Please design the threaded insert for a black phenolic handwheel grip. The grip is moulded round it and then screwed on a steel rod.

The datum is the rod's shoulder, 15 mm across, on which the insert must seat. From there the rod has a relief 2 mm long and 6.2 mm thick, then M8 thread up to 14 mm. The grip is 50 mm long and 18 mm across at the shoulder, and the phenolic needs at least 2.5 mm of wall round the insert. In the mould, a 6.5 mm core pin stands on the grip's axis and reaches 42 mm deep, to leave the grip hollow.

An operator may push with 100 N sideways at the grip's tip. The insert must neither turn nor pull out, in a workshop with oil and dust. There are two grips on each machine, so we need 1,000 a year.

A push of 100 N at the tip, 50 mm from the shoulder, tries to tip the grip with 5 N·m. Phenolic threads would chip under that, so the thread is in metal.

The insert is 12 mm across, which leaves 3 mm of phenolic at the neck and 2 mm of brass outside the thread. Tipping over its 6 mm radius pulls on the stud with 5 N·m / 6 mm = 830 N. About 11 mm of thread is engaged, and with half of its cylinder carrying, the shear is some 6 MPa.

At 16 mm long, the insert covers the whole 14 mm stud, so the rod seats on its shoulder before the thread runs out. The M8 thread goes right through, which lets the mould's core pin pass.

Free-cutting brass C360 suits a part that is knurled, drilled, tapped and parted from bar in one run. The diamond knurl on the outside keys into the phenolic against both turning and pulling.

The part in FreeCAD (millimetres):

```python
"""Grip insert."""

import FreeCAD as App
import Part
from FreeCAD import Vector

GRIP_STUD = 8
INSERT_D = 12
INSERT_L = 16

# The outside is diamond knurled, and drawn plain
body = Part.makeCylinder(INSERT_D / 2, INSERT_L)
bore = Part.makeCylinder(GRIP_STUD / 2, INSERT_L)

result = body.cut(bore)
Part.show(result)
```
